First gear of a small servo, on the motor's shaft. The shaft is 1.0 mm round, with two flats 0.8 mm apart over its last 1.4 mm. Take the start of the flats as zero, with heights toward the shaft's end.

The pinion drives a 48-tooth nylon wheel of module 0.2 at 5.7 mm centres, with a ratio of 5.33. The wheel has a 20 degree pressure angle and a profile shift of -0.35, and its 0.8 mm face lies at 0.2 to 1.0. Another gear passes over at 2.9.

Stall torque is 1 mN m, and free speed 26,000 rpm, often reversing. It must stay on the shaft when warm and in damp air, without glue. 200,000 a year.

The ratio gives nine teeth, about 2.3 mm over the tips. A profile shift of +0.35 matches the wheel and thickens the roots, which are thin with so few teeth. Nylon, injection moulded, fills such fine teeth and bears being stretched over a shaft.

The flats carry the torque, but only grip keeps the pinion on. The bore is therefore 3% under size: 0.97 mm round and 0.776 across the flats. That leaves some grip after warmth and swelling. A cone at its mouth leads the shaft in.

Pressing on spreads the gear, so the teeth are moulded 1% small and reach their size on the shaft. The wall between bore and tooth root is about 0.25 mm, and 0.18 at the cone's mouth.

The bore is 1.4 mm deep and bottoms on the shaft's end, which sets the height. The pinion is 2.2 mm tall, 0.7 clear of the gear above. Its closed end, which rubs on nothing, takes the gate.

CAD program (CadQuery, mm):

```python
"""Motor pinion."""

from math import acos, cos, pi, radians, sin, tan
import cadquery as cq

LEAD_IN = 0.2
STAGES = ((0.2, 9, 48), (0.25, 9, 39), (0.3, 9, 31), (0.4, 7, 23))
PROFILES = ((0.35, 0.95, 0.9), (0.35, 0.96, 0.85), (0.4, 0.93, 0.85), (0.35, 0.92, 0.8))
PINION_CLEARANCE = 0.25
ROOT_ROUND = 0.45
PRESSURE_ANGLE, BACKLASH = 20, 0.04  # half of it off each gear
BORE_CHAMFER = 0.1
PINION_H = 2.2
PINION_BORE_L = 1.4
PINION_PRESS = 0.03  # of the diameter: only its grip keeps the nylon pinion on, also when warm and damp
PINION_SWELL = 0.01  # its teeth are moulded that share small, and reach their size on the shaft
MOTOR_SHAFT_D = 1.0
MOTOR_KEY_W = 0.8


def polar(radius, angle):
    """The point at that radius and angle (radians)."""
    return radius * cos(angle), radius * sin(angle)


def pinion_radii(stage):
    """Root and tip radius of a stage's pinion."""
    (module, teeth, _), (shift, addendum, mate) = STAGES[stage], PROFILES[stage]
    return module * (teeth / 2 + shift - mate - PINION_CLEARANCE), module * (teeth / 2 + shift + addendum)


def toothed(module, teeth, shift, root, tip, first):
    """An involute gear's outline with round roots; its first tooth points at that angle."""
    alpha = radians(PRESSURE_ANGLE)
    base = module * teeth / 2 * cos(alpha)
    foot = max(base, root + ROOT_ROUND * module)

    def half_tooth(radius):
        roll = acos(base / radius)
        return (pi / 2 + 2 * shift * tan(alpha) - BACKLASH / 2 / module) / teeth + tan(alpha) - alpha - tan(roll) + roll

    flank = [(r, half_tooth(r)) for r in (foot, 0.6 * foot + 0.4 * tip, tip)]
    step = 2 * pi / teeth
    outline = cq.Workplane("XY").moveTo(*polar(foot, radians(first) - half_tooth(foot)))
    for k in range(teeth):
        at = radians(first) + k * step
        rising = [polar(r, at - half) for r, half in flank]
        falling = [polar(r, at + half) for r, half in reversed(flank)]
        outline = (
            outline.threePointArc(*rising[1:])
            .lineTo(*falling[0])
            .threePointArc(*falling[1:])
            .threePointArc(polar(root, at + step / 2), polar(foot, at + step - half_tooth(foot)))
        )
    return outline.close().val()


def pinion_outline(stage):
    """A pinion, with a tooth toward its wheel."""
    module, teeth, _ = STAGES[stage]
    return toothed(module, teeth, PROFILES[stage][0], *pinion_radii(stage), 180 if stage == 2 else 0)


def flatted(d, across):
    """A circle with two flats."""
    return cq.Sketch().circle(d / 2).rect(across, 2 * d, mode="i")


bore = (
    cq.Workplane("XY")
    .placeSketch(flatted(MOTOR_SHAFT_D * (1 - PINION_PRESS), MOTOR_KEY_W * (1 - PINION_PRESS)))
    .extrude(PINION_BORE_L)
)
lead_in = cq.Solid.makeCone((MOTOR_SHAFT_D + BORE_CHAMFER) / 2, (MOTOR_KEY_W - BORE_CHAMFER) / 2, 2 * LEAD_IN)

pinion = (
    cq.Workplane("XY")
    .add(pinion_outline(0).scale(1 - PINION_SWELL))
    .toPending()
    .extrude(PINION_H)
    .cut(bore)
    .cut(cq.Workplane(obj=lead_in))
)

result = pinion
```
